Wheel axle for a 64 kg indoor robot, two per robot, 2,000 a year. Zero is the outer face of the outboard bearing; plus is toward the wheel, in mm.

- Two 6000 bearings (10 bore, inner ring 15.1 across) fill −8 to 0 and −26 to −18, with a spacer between. A DIN 471 circlip holds them from inboard.
- A belt pulley, 10 bore, lies from −56.9 to −30.7. Its M5 set screw is at −53.1.
- The wheel's hub, 12 bore and 18 long, lies from +15 to +33, with a 4 × 4 × 10 key to DIN 6885. An M4 screw with a washer clamps the wheel against the hub's outer face.

At worst the tyre puts 320 N on the axle at +30 and scrubs sideways with 250 N at 62.5 radius. Peak torque is 4 N m. The inner rings turn under the load, so they mustn't creep on their seat.

Bending sets the size. At the outboard bearing's middle the 10 mm seat sees (320 × 34 + 250 × 62.5)/98 = 270 MPa. C45 yields at about 340.

The axle is turned from bar with all seats in one chucking, so they share one axis. Only the bearing seat is ground, to m5 (10.01), which stops the rings creeping. The pulley's seat inboard is 9.98, so the bearings slide over it easily.

A 15 mm collar from 0 to +15 is the shoulder for both bearing and hub, and stays within the 15.1 mm inner ring. The circlip's groove, 9.6 across, starts at the inboard bearing's face.

The keyway is 2.5 deep. At 4 N m the key bears 667 N on about 8 mm² of the hub, some 85 MPa. A flat under the set screw keeps its burr off the pulley's bore. The axle ends 0.5 short of the hub's face, so the end screw clamps the wheel on the hub.

CAD program (build123d, mm):

```python
"""Axle. z runs from the robot's middle plane out toward the wheel; the brief's zero, the outer face of the outboard bearing, is at z = 145."""

from build123d import *

PITCH = {2: 0.4, 2.5: 0.45, 3: 0.5, 4: 0.7, 5: 0.8, 6: 1}
TRACK = 350
WELL_FLOOR = 6
WEB_T = 3
HUB_L = 18
BEARING_BORE = 10
BEARING_W = 8
SPACER_L = 10
BLOCK_U = 116
BLOCK_LIP = 3
INNER_BEARING_U = BLOCK_U + BLOCK_LIP
OUTER_BEARING_U = INNER_BEARING_U + BEARING_W + SPACER_L
COLLAR_U = OUTER_BEARING_U + BEARING_W
SHAFT_CLIP = (9.6, 1.1, 1)  # DIN 471 10
HUB_U = TRACK / 2 + WELL_FLOOR - WEB_T - HUB_L
AXLE_U, AXLE_END_U, COLLAR_D, HUB_BORE, AXLE_TAP = 87, HUB_U + HUB_L - 0.5, 15, 12, 11
PULLEY_SEAT_D, BEARING_SEAT_D, HUB_SEAT_D, AXLE_FLAT, AXLE_FLAT_L = 9.98, 10.01, 11.97, 4.5, 11  # the bearings' seat is m5
KEY_W = 4
KEY_L = 10
KEY_SHAFT = 2.5
KEY_U = HUB_U + 8
UP = (Align.CENTER, Align.CENTER, Align.MIN)
EDGE = 0.5  # lead-in chamfers
AXLE_STEPS = ((AXLE_U, PULLEY_SEAT_D), (INNER_BEARING_U - SHAFT_CLIP[1], SHAFT_CLIP[0]), (INNER_BEARING_U, BEARING_SEAT_D), (COLLAR_U, COLLAR_D), (HUB_U, HUB_SEAT_D), (AXLE_END_U, 0))

with BuildPart() as axle:
    for (start, diameter), (end, _) in zip(AXLE_STEPS, AXLE_STEPS[1:]):
        with Locations((0, 0, start)):
            Cylinder(diameter / 2, end - start, align=UP)
    rims = axle.edges().filter_by(GeomType.CIRCLE)
    chamfer([rims.sort_by(Axis.Z)[0], rims.sort_by(Axis.Z)[-1], *rims.group_by(SortBy.RADIUS)[-1]], EDGE)
    with Locations((AXLE_FLAT, 0, AXLE_U)):  # flat for the pulley's set screw
        Box(BEARING_BORE, BEARING_BORE, AXLE_FLAT_L, align=(Align.MIN, Align.CENTER, Align.MIN), mode=Mode.SUBTRACT)
    with BuildSketch(Plane.YZ.offset(HUB_BORE / 2 - KEY_SHAFT)):
        with Locations((0, KEY_U)):
            SlotOverall(KEY_L, KEY_W, rotation=90)
    extrude(amount=KEY_W, mode=Mode.SUBTRACT)
    with Locations((0, 0, AXLE_END_U)):
        Hole(4 / 2, AXLE_TAP)
        Hole((4 - PITCH[4]) / 2, AXLE_TAP + 3 * PITCH[4])

result = axle.part
```
